This is the fixed outer burr of a hand coffee mill. It hangs under a hopper with a 43.00 mm bore, 5.3 mm deep, above a flat seat. Three M3 holes, tapped 8 mm deep, lie round the seat at radius 26 mm. Below the seat face, taken as zero, a cone burr turns clockwise seen from above. The cone is 34 mm across at its lower edge and tapers 20 degrees a side, with 24 upright fine teeth over its lowest 8 mm and coarse flutes above. At the finest setting the cones touch with that edge at -15 mm, and from there the cone sinks up to 3.75 mm. Beans arrive through a 37 mm throat. Hard beans press the ring up with about 110 N, and a jam puts 8 N m on it. It works dry, touches food, must stay sharp for ten years and is needed 10,000 times a year.

The ring must crack whole beans at the top, shear the bits below and stay true to the cone. I press and sinter it in steel, because the press forms all the teeth at once, then harden it to 52 HRC for the edge.

A funnel 37 mm wide leads to eight coarse teeth. Below them 24 fine teeth cover the last 8 mm. They twist by 10 degrees over that height, across the cone's upright teeth, and drive the grounds down. The fine grooves run out only 0.2 mm deep at the bottom, so the gap sets the grind. No tooth overhangs, so the tools draw out straight.

The 42.96 mm spigot has 0.04 mm of play in its seat. After hardening, spigot and flange are ground, and then the tooth tips true to them, which also sharpens the edges. Three ears with 3.4 mm holes take the screws, about 103 N each in a jam. Blackening protects the steel.

CAD program (FreeCAD, mm):

```python
"""Ring burr. Heights are above its lower end; the hopper's seat face lies at z = 15."""

import FreeCAD as App
import Part
from FreeCAD import Vector
from math import cos, hypot, radians, sin, tan

SEAT_R = 21.5
FIT = 0.04
RING_R = SEAT_R - FIT / 2
RING_H, RING_MOUTH, RING_FLANGE = 20, 18.5, 23.5
EARS, EAR_AT, EAR_W, EAR_Z, EAR_T = 3, 26, 8, 12, 3
RING_CLEAR = 3.4
BURR_R, BURR_ANGLE, FINE_H, FINE_TEETH, STEEP = 17, 20, 8, 24, 0.1       # STEEP: share of the pitch that a cutting face takes
BURR_SLOPE = tan(radians(BURR_ANGLE))
THROAT_R = BURR_R - FINE_H * BURR_SLOPE
RING_FINE = [(z, 17.2 - z / 4, 0.4 + z / 9, 0, 1.25 * z) for z in range(FINE_H + 1)]
RING_COARSE = [(FINE_H, 15.6, 1.3, 0, 9), (14, 17.5, 0, 2.8, 9), (RING_H, 18.3, 0, 3.1, 9)]      # a narrow ledge above the fine teeth ends the punch


def teeth(rows, group, fullness):
    """Saw teeth with faceted flanks; each group of fine ones runs together into one coarse tooth. The steep faces meet when the cone turns clockwise."""
    pitch, outlines = 360 / FINE_TEETH, []
    for z, radius, fine, coarse, twist in rows:
        points = []
        for k in range(FINE_TEETH):
            root, crest = ((k - 1) % group + 1 - STEEP) / (group - STEEP), k % group / (group - STEEP)
            points += [(radius - fine - coarse * root**fullness, radians(twist + k * pitch)),
                       (radius - coarse * crest**fullness, radians(twist + (k + STEEP) * pitch))]
        outlines.append([Vector(r * cos(angle), r * sin(angle), z) for r, angle in points])
    flanks = [facet for low, high in zip(outlines, outlines[1:]) for k in range(len(low)) for facet in ((low[k - 1], low[k], high[k - 1]), (low[k], high[k], high[k - 1]))]
    faces = [Part.Face(Part.makePolygon([*corners, corners[0]])) for corners in (outlines[0], *flanks, outlines[-1])]
    return Part.Solid(Part.Shell(faces))


def ring_teeth(rows):
    return teeth(rows, 3, 2)


def ring_funnel():
    """It leads the beans on to the ring burr's coarse teeth."""
    return Part.makeCone(RING_MOUTH - 6, RING_MOUTH, 4, Vector(0, 0, RING_H - 4))


def ring_flange():
    tip = Part.Arc(
        Vector(EAR_AT, -EAR_W / 2, EAR_Z),
        Vector(EAR_AT + EAR_W / 2, 0, EAR_Z),
        Vector(EAR_AT, EAR_W / 2, EAR_Z),
    ).toShape()
    sides = Part.makePolygon([
        Vector(EAR_AT, EAR_W / 2, EAR_Z),
        Vector(RING_R, EAR_W / 2, EAR_Z),
        Vector(RING_R, -EAR_W / 2, EAR_Z),
        Vector(EAR_AT, -EAR_W / 2, EAR_Z),
    ])
    ear = Part.Face(Part.Wire([tip, *sides.Edges])).extrude(Vector(0, 0, EAR_T))
    hole = Part.makeCylinder(RING_CLEAR / 2, EAR_T, Vector(EAR_AT, 0, EAR_Z))
    angles = [k * 360 / EARS for k in range(EARS)]
    ears = [ear.rotated(Vector(0, 0, 0), Vector(0, 0, 1), angle) for angle in angles]
    holes = [hole.rotated(Vector(0, 0, 0), Vector(0, 0, 1), angle) for angle in angles]

    flange = Part.makeCylinder(RING_FLANGE, EAR_T, Vector(0, 0, EAR_Z)).multiFuse(ears).removeSplitter()
    corners = [
        e for e in flange.Edges
        if e.BoundBox.ZLength > EAR_T / 2 and hypot(e.CenterOfMass.x, e.CenterOfMass.y) < RING_FLANGE + 1
    ]
    flange = flange.makeFillet(2, corners)
    for hole in holes:
        flange = flange.cut(hole)
    return flange


burr = Part.makeCylinder(RING_R, RING_H).fuse(ring_flange())
for room in (ring_teeth(RING_FINE), ring_teeth(RING_COARSE), ring_funnel()):
    burr = burr.cut(room)

# The tips of the teeth are ground true to the spigot, which leaves their edges sharp
cone = Part.makeCone(BURR_R, THROAT_R, FINE_H)

result = burr.cut(cone).removeSplitter()
Part.show(result)
```
